- This part links the piston of a robot arm's gas-loaded balancing cylinder to the eye that pulls on the arm.
- Datum: the piston's front face. The piston has an M20 × 1.5 thread, 30 mm deep.
- The eye's end face lies 396 mm away, with an M20 × 1.5 thread, 29 mm deep.
- Between them the part slides through a guide and a polyurethane lip seal, both for Ø32. The stroke is 275 mm.
- The eye's face comes no nearer than 56 mm to the guide's outer end.
- Load: always a pull, 20 to 34 kN at rest, depending on the arm's position, and up to 43 kN on a fast stroke. Both threaded joints are tightened to 160 Nm.
- Oil at up to 210 bar on one side of the seal; air under a bellows on the other.
- 150 a year.

The pull never reverses, so buckling plays no part. The threaded ends and the sealing surface decide the rod.

It is turned from C45, ground, hard-chromed about 0.02 mm thick and polished to Ø31.95, because the lip seal needs a smooth, hard surface. The body is 396 mm long between square shoulders. Each shoulder seats against its neighbour, so the tightening load goes through the faces.

Both ends carry M20 × 1.5 on spigots 26 mm long. A relief 3 mm wide and Ø17.6 lets the thread run out before the shoulder. It is also the weakest section: 43,000 N / 243 mm² = 177 MPa. Tightening to the brief's 160 Nm would give roughly 40 kN of preload. That is above the 34 kN at rest but slightly below the peak, so a fast stroke could just unload the faces. Both joints are therefore tightened to 190 Nm, which gives about 47.5 kN. That puts 195 MPa in the relief, or about 250 MPa with the twist of tightening, against a yield of 305 MPa for normalised C45. The designers of the piston and the eye are asked to allow for 190 Nm too. A crack would start at square corners in the relief, so they have a radius of 0.8 mm. Fatigue life needs a test.

Two flats, 27 mm across and 12 mm long, take a spanner. They lie next to the eye, where the stroke never brings them into the seal. Their edges would cut its lip during assembly, so the guide goes on from the piston's end, before the piston.

The model, in CadQuery:

```python
"""Piston rod."""

import cadquery as cq

ROD_D, PISTON_LONG, PISTON_BACK, EYE_NECK = 32, 30, 502, 76
ROD_FLATS, ROD_FLATS_LONG = 27, 12  # for spanners: piston and rod eye are tightened to 190 Nm, with sealing threadlocker
ROD_RELIEF, ROD_RELIEF_CORNER = 17.6, 0.8  # where the threads run out; the radius keeps cracks from starting
ROD_LONG, ROD_THREAD = PISTON_BACK - PISTON_LONG - EYE_NECK, 26

rod_r, relief_r = (ROD_D - 0.05) / 2, ROD_RELIEF / 2
outside = [
    (9, -ROD_THREAD),
    (10, 1 - ROD_THREAD),
    (10, -3),
    (relief_r, -3),
    (relief_r, 0),
    (rod_r - 1, 0),
    (rod_r, 1),
    (rod_r, ROD_LONG - 1),
    (rod_r - 1, ROD_LONG),
    (relief_r, ROD_LONG),
    (relief_r, ROD_LONG + 3),
    (10, ROD_LONG + 3),
    (10, ROD_LONG + ROD_THREAD - 1),
    (9, ROD_LONG + ROD_THREAD),
]

piston_rod = (
    cq.Workplane("XZ")
    .polyline([(0, -ROD_THREAD), *outside, (0, ROD_LONG + ROD_THREAD)])
    .close()
    .revolve(360, (0, 0, 0), (0, 1, 0))
    .edges(cq.selectors.RadiusNthSelector(0))
    .fillet(ROD_RELIEF_CORNER)
)

flat_y = (ROD_FLATS + ROD_D) / 2
flats = (
    cq.Workplane("XY", origin=(0, 0, ROD_LONG - ROD_FLATS_LONG))
    .pushPoints([(0, flat_y), (0, -flat_y)])
    .rect(2 * ROD_D, ROD_D)
    .extrude(ROD_FLATS_LONG)
)

result = piston_rod.cut(flats)
```
